What's needed is the soft strip that an eyelash curler presses lashes into, 500,000 a year.

It sits in a metal channel on a 17.5 mm radius that also rises at 22° from its ends to its middle. From the channel's floor:

- width inside: 3.4 mm, with 0.6 mm corners at the floor
- opening at the top, between two lips: 2.7 mm wide; the lips' edges reach from 2.7 to 3.2 mm up
- fixed plate edge, 0.8 mm thick, over the centre line: 4.0 mm up when the jaws just meet, then pushed 0.45 mm further with 44 N
- two round bushes, 3.4 mm in diameter, 0.7 mm high and 32.8 mm apart, close the ends of the channel, which swings out to meet them: their centres lie 9.5 mm from the centre of the 17.5 mm radius, measured toward the channel's middle; the 2.2 mm posts that carry the plate run through them

The lash line is up to 28 mm long. The strip must spring back and let the lashes go, stand up to skin oil and make-up remover, and be pressed in and picked out by the user every two or three months.

Springing back after each squeeze, next to the eye, points to silicone. Skin oil does it little harm, but removers with silicone oil or light mineral oil swell it, so with these the pad misses the need. To meet it, the pad must be moulded in fluorosilicone, which resists both oils but costs several times as much. With plain silicone, the user must be told to wipe them off and to change a pad that has swollen. About 50 Shore A is my starting point, to be settled by test. Compression moulding suits a small solid strip. The mould parts halfway up the sides along the arch, so the flash stays off the face that touches the lashes.

The section is 3.5 mm wide, 0.1 mm more than the channel, and 4 mm high to meet the plate. The top edges are rounded to 1.6 mm. The lips press into these shoulders, by 0.4 mm on each side at their lower edges and 0.2 mm at their upper ones, and hold the pad without glue. The bottom edges have the channel's own 0.6 mm radius, so the pad lies flat on the floor.

Along the curve it is 32 mm long with round ends, which covers a 28 mm lash line. It stops about 1 mm short of each bush, so it can't wander far.

CAD program (CadQuery, mm):

```python
"""Pad. A plain round-topped silicone strip; the lips of the jaw, which is the metal channel, press its shoulders, and the bushes stop its ends.

The origin is midway between the bushes, 0.5 under the channel's floor there; z runs up, and x toward the channel's middle.
"""

from math import cos, radians, sin, tan
import cadquery as cq

WIRE = 2.2
JAW_R = 17.5  # centre line of pad and plate, round the eyeball
POST_ANGLE = 60  # sets the posts 33 apart
PLATE_T = 0.8
WELD_SINK = 0.04  # the plate sinks onto the round posts as it is welded
POST_CIRCLE = JAW_R + (PLATE_T + WIRE) / 2 - WELD_SINK
EYEBALL = (-POST_CIRCLE * cos(radians(POST_ANGLE)), 0, 0)
ARCH_START, ARCH_ANGLE, ARCH_R = 1.8, 22, 6  # channel, pad and plate rise from the bushes to the middle, like the lid's edge
JAW_T = 0.5
JAW_W = 4.4
JAW_CORNER = 1.1
PAD_W, PAD_H, PAD_ANGLE, PAD_ROUND = JAW_W - 2 * JAW_T + 0.1, 4, 46, 1.6  # plain refill pad 32 x 4


def rise(x):
    return (x - ARCH_START) * tan(radians(ARCH_ANGLE))


def polar(radius, angle):
    return radius * cos(radians(angle)), radius * sin(radians(angle))


def arched_band(bottom, top):
    """All that lies between two heights over the arch, as seen from the side."""
    reach = ARCH_R * tan(radians(ARCH_ANGLE / 2))  # from the arch's corner to the ends of its rounding
    x0 = ARCH_START - reach
    dx, dz = polar(reach, ARCH_ANGLE)
    x1 = ARCH_START + dx
    return (
        cq.Workplane("XZ")
        .moveTo(-15, bottom)
        .lineTo(x0, bottom)
        .tangentArcPoint((x1, bottom + dz), relative=False)
        .lineTo(20, bottom + rise(20))
        .lineTo(20, top + rise(20))
        .lineTo(x1, top + dz)
        .tangentArcPoint((x0, top), relative=False)
        .lineTo(-15, top)
        .close()
        .extrude(30, both=True)
    )


def rim(part, side):
    """The edges between a body's upright wall and its top (1) or bottom (-1)."""

    def on_rim(edge):
        centre = edge.Center()
        height = centre.z - JAW_T - max(0, rise(centre.x))
        return edge.geomType() != "LINE" and side * (height - 1) > 0

    return part.edges().filter(on_rim)


inner, outer = JAW_R - PAD_W / 2, JAW_R + PAD_W / 2

pad = (
    cq.Workplane("XY", origin=EYEBALL)
    .moveTo(*polar(outer, -PAD_ANGLE))
    .threePointArc((outer, 0), polar(outer, PAD_ANGLE))
    .tangentArcPoint(polar(inner, PAD_ANGLE), relative=False)
    .threePointArc((inner, 0), polar(inner, -PAD_ANGLE))
    .tangentArcPoint(polar(outer, -PAD_ANGLE), relative=False)
    .close()
    .extrude(12)
    .intersect(arched_band(JAW_T, JAW_T + PAD_H))
)
pad = rim(pad, 1).fillet(PAD_ROUND)
pad = rim(pad, -1).fillet(JAW_CORNER - JAW_T)

result = pad
```
